At the back of a small legged robot, two servos need their outer ends held and the battery needs an end stop. One bar does both; 50 are needed a year.

Datum: centre of the bar's outer face at hip height, x outward, z up; in mm.

- Two 3 mm hangers of the deck lie on the outer face, with M3 screws at y ±43, z 0.
- Servo lugs rest against faces at y ±47, with 3.9 × 13 tapping screws through 2.5 mm lugs at x −4.6, z ±5. The servo cases end at x −8.7, with their upper sides at z 10.
- Deck ribs 3 wide come down to z 10 at y ±43 and should locate the bar.
- The battery's end is at x −9, 34 wide, from z 0 to 22. It weighs 145 g and slides in a fall.
- The deck's underside is at z 24.
- Each lug pair carries up to 41 N, up or down.

The bar works as a beam between two hangers, so its layers should run along the span. Printing it in PETG on its flat outer face gives that.

The web is 3 mm thick and 23 mm high, with a flange 8.4 mm deep along the top. At each end a block 14 mm wide takes the lug screws in 3.1 mm pilots, 11.5 mm deep for 10.5 mm of screw. The blocks stop 0.3 mm short of the servo cases.

M3 inserts go into 4 mm holes from the outer face. Notches 3.3 mm wide in the top edge fit over the deck's ribs with 0.15 mm a side, which sets the bar sideways before the screws go in.

The battery buffer is 32 mm wide and stands 0.6 mm from the pack. It reaches above the bar on a 45° slope, so it prints without support.

The model, in CadQuery:

```python
"""Rear cross bar."""

import cadquery as cq

RIGHT, LEFT = -1, 1
FRONT, REAR = 1, -1
SIDES = (RIGHT, LEFT)
HIP_X = 18
M3_INSERT_D, M3_INSERT_L = 4, 5
LUG_PILOT = 3.1
LUG_PILOT_L = 11.5
SERVO_L = 40.3
SERVO_W = 20
SERVO_SHORT = 10
SERVO_MID = SERVO_L / 2 - SERVO_SHORT
LUG_PITCH = 48.5
LUG_SPREAD = 10
LUG_XS = (SERVO_MID - LUG_PITCH / 2, SERVO_MID + LUG_PITCH / 2)
SERVO_PLAY = 0.3
LUG_Y = {FRONT: 63, REAR: 47}  # the faces that the servos' lugs rest against; this bar uses the rear value
DECK_L = 120
HANGER_T = 3
HANGER_INSET = 4
BAR_T, BAR_H, BAR_DROP, BLOCK_W = 3, 23, 12, 14
BAR_X = DECK_L / 2 - HANGER_T
RIB_T = 3
RIB_PLAY = 0.15
BUFFER_W, BUFFER_Z = 32, (4, 16)  # the cross bars' faces at the battery's ends


def slab(x0, x1, y0, y1, z0, z1):
    """A box between its limits."""
    center = ((x0 + x1) / 2, (y0 + y1) / 2, (z0 + z1) / 2)
    return cq.Workplane("XY").box(abs(x1 - x0), abs(y1 - y0), abs(z1 - z0)).translate(center)


def hanger_y(end):
    return LUG_Y[end] - HANGER_INSET


end = REAR

back, top, (low, high) = HIP_X + SERVO_L - SERVO_SHORT + SERVO_PLAY - BAR_X, BAR_H - BAR_DROP, BUFFER_Z
bar = slab(-BAR_T, 0, -LUG_Y[end], LUG_Y[end], -BAR_DROP, top)
bar = bar.union(slab(back, 0, -LUG_Y[end], LUG_Y[end], top - BAR_T, top))  # flange
buffer = (
    cq.Workplane("XZ")
    .polyline([(-BAR_T, low), (-BAR_T, top), (-BAR_T - (high - top), high), (back, high), (back, low + 2), (back + 2, low)])
    .close()
    .extrude(BUFFER_W / 2, both=True)
)
bar = bar.union(buffer)
for side in SIDES:
    bar = bar.union(slab(back, 0, side * LUG_Y[end], side * (LUG_Y[end] - BLOCK_W), -BAR_DROP, top))
    y, w = side * hanger_y(end), RIB_T / 2 + RIB_PLAY
    bar = bar.cut(slab(back, 0, y - w, y + w, SERVO_W / 2, top))  # for the deck's rib
    bore = cq.Workplane("YZ").center(y, 0).circle(M3_INSERT_D / 2).extrude(-(M3_INSERT_L + 1))
    pilots = (
        cq.Workplane("XZ", origin=(0, side * LUG_Y[end], 0))
        .pushPoints([(HIP_X + LUG_XS[1] - BAR_X, z * LUG_SPREAD / 2) for z in (-1, 1)])
        .circle(LUG_PILOT / 2)
        .extrude(side * LUG_PILOT_L)
    )
    bar = bar.cut(bore).cut(pilots)

result = bar
```
